- Rear wall of a dispenser's lead-lined tower. 60 a year.
- Seen from behind: x from the middle, z from the floor. Tower 310 mm wide, z 142 to 964.5.
- Rack uprights in front: M4 threads at x ±138.25, z 170, 400, 600, 740, 925.
- An outside bracket covers x 89 to 153. Its M6 bolts pass into the upright at x 138.25, z 776, 831, 875, with up to 550 N tension.
- The top cap takes M3 screws at x ±138.25, z 950.
- A 28 mm lead pipe passes at (0, 923) and stays in place during service.
- Motors to be serviced lie inside, within x ±82, z 816 to 926. Their removable cover laps the opening by 15 mm at the sides.
- Air leaves only here: 60 mm fan at (0, 235), screws on 50 square; its filter is held by M4 screws at x ±70.
- A lead lining of 10 kg is bonded inside.

The uprights carry the loads, so the wall can be flat 1.5 mm DC01: a laser-cut sheet with no bends, held by ten M4 screws. The bracket's bolts pass through 6.6 mm holes and only clamp it.

The service opening is 178 x 328 mm and sits 16 mm off the middle. With its 15 mm lap the cover ends at x = 88, just short of the bracket at 89, which can therefore stay on. The price is that the outermost motor lies 8.5 mm behind the opening's edge.

The lead pipe would cross the opening's top. A tongue 50 mm wide comes down round it, with a 29 mm hole, so the pipe stays while the cover comes off.

Slots of 4 mm over the fan give about 1,200 mm² of outlet. Holes for self-clinching nuts take the cap, cover and filter screws, because thread in 1.5 mm sheet wouldn't hold.

CAD program (build123d, mm):

```python
"""Tower back. y is the height over the floor."""

from build123d import *

SHEET = 1.5
PLATE = 8  # the plate that lies on the bracket; the bracket's bolts are measured down from its underside
CLEAR = {3: 3.4, 4: 4.5, 5: 5.5, 6: 6.6}  # ISO 273, medium
CLINCH = {3: (4.2, 6.3, 1.5), 4: (5.4, 7.9, 2), 5: (6.4, 8.7, 2)}  # self-clinching nuts: shank, body, height


def grid(across, along, at=(0, 0)):
    """The four corners of a hole pattern."""
    return [(at[0] + i * across / 2, at[1] + j * along / 2) for i in (-1, 1) for j in (-1, 1)]


BASE_TOP = 142
CABINET_W = 310
TOWER_TOP = 966
TOWER_H = TOWER_TOP - SHEET - BASE_TOP
SERVICE_X, SERVICE_Z, SERVICE_WINDOW, SERVICE_LAP = -16, 764, (178, 328), (15, 8)  # behind the motors, as seen from the back
SERVICE_SCREWS = [(SERVICE_X + s * (SERVICE_WINDOW[0] + SERVICE_LAP[0]) / 2, z) for s in (-1, 1) for z in (620, 750, 880)]
DUCT_TONGUE = 50
EXTRACT_Z = 235
CASSETTE_W = 120
CASSETTE_EAR = 20
CASSETTE_SCREWS = [(s * (CASSETTE_W + CASSETTE_EAR) / 2, EXTRACT_Z) for s in (-1, 1)]
CAP_SCREW_Z = 950
HEAD_Z = 909
BRACKET_BOLT_Z = (-26, -70, -125)
DUCT_D = 28
DUCT_Z = HEAD_Z + DUCT_D / 2
RACK_W = CABINET_W - 2 * SHEET - 0.5
RACK_NARROW = 30
UPRIGHT_X = (RACK_W - RACK_NARROW) / 2
BACK_SCREW_Z = (170, 400, 600, 740, 925)
FAN_HOLES = grid(50, 50)
CAP_SCREWS_BACK = [(-UPRIGHT_X, CAP_SCREW_Z), (UPRIGHT_X, CAP_SCREW_Z)]


def holes(places, d, depth=None, on=Location()):
    with Locations(on), Locations(*places):
        Hole(d / 2, depth)


def fan_grille(on, depth):
    with BuildSketch(Plane(on)) as slots:
        with GridLocations(1, 7, 1, 5):
            SlotOverall(48, 4)
        with GridLocations(1, 42, 1, 2):
            SlotOverall(34, 4)
    extrude(slots.sketch, amount=-depth, mode=Mode.SUBTRACT)


def slab(w, h, t, r, at=(0, 0)):
    """A plate under z = 0."""
    with BuildSketch() as outline:
        with Locations(at):
            RectangleRounded(w, h, r)
    extrude(outline.sketch, amount=-t)


def service_opening(inset, depth, tongue=DUCT_TONGUE, lap=(0, 0), mode=Mode.SUBTRACT):
    """The service window, as seen from the back with y from the floor; a tongue comes down round the lead pipe."""
    w, h = (size + 2 * (more - inset) for size, more in zip(SERVICE_WINDOW, lap))
    with BuildSketch() as outline:
        with Locations((SERVICE_X, SERVICE_Z)):
            Rectangle(w, h)
        with Locations((0, DUCT_Z + tongue / 2)):
            Rectangle(tongue + 2 * inset, 2 * (tongue + inset), mode=Mode.SUBTRACT)
        fillet(outline.vertices(), 4)
    extrude(outline.sketch, amount=-depth, mode=mode)


with BuildPart() as back:
    slab(CABINET_W, TOWER_H, SHEET, 2, (0, BASE_TOP + TOWER_H / 2))
    holes([(x, z) for x in (-UPRIGHT_X, UPRIGHT_X) for z in BACK_SCREW_Z], CLEAR[4])
    holes([(UPRIGHT_X, HEAD_Z - PLATE + z) for z in BRACKET_BOLT_Z], CLEAR[6])
    holes(CAP_SCREWS_BACK, CLINCH[3][0])
    holes([(0, DUCT_Z)], DUCT_D + 1)
    service_opening(0, SHEET)
    holes(SERVICE_SCREWS + CASSETTE_SCREWS, CLINCH[4][0])
    holes(FAN_HOLES, CLEAR[4], on=Pos(0, EXTRACT_Z, 0))
    fan_grille(Pos(0, EXTRACT_Z, 0), SHEET)  # the tower's only outlet: its air leaves through the filter

result = back.part
```
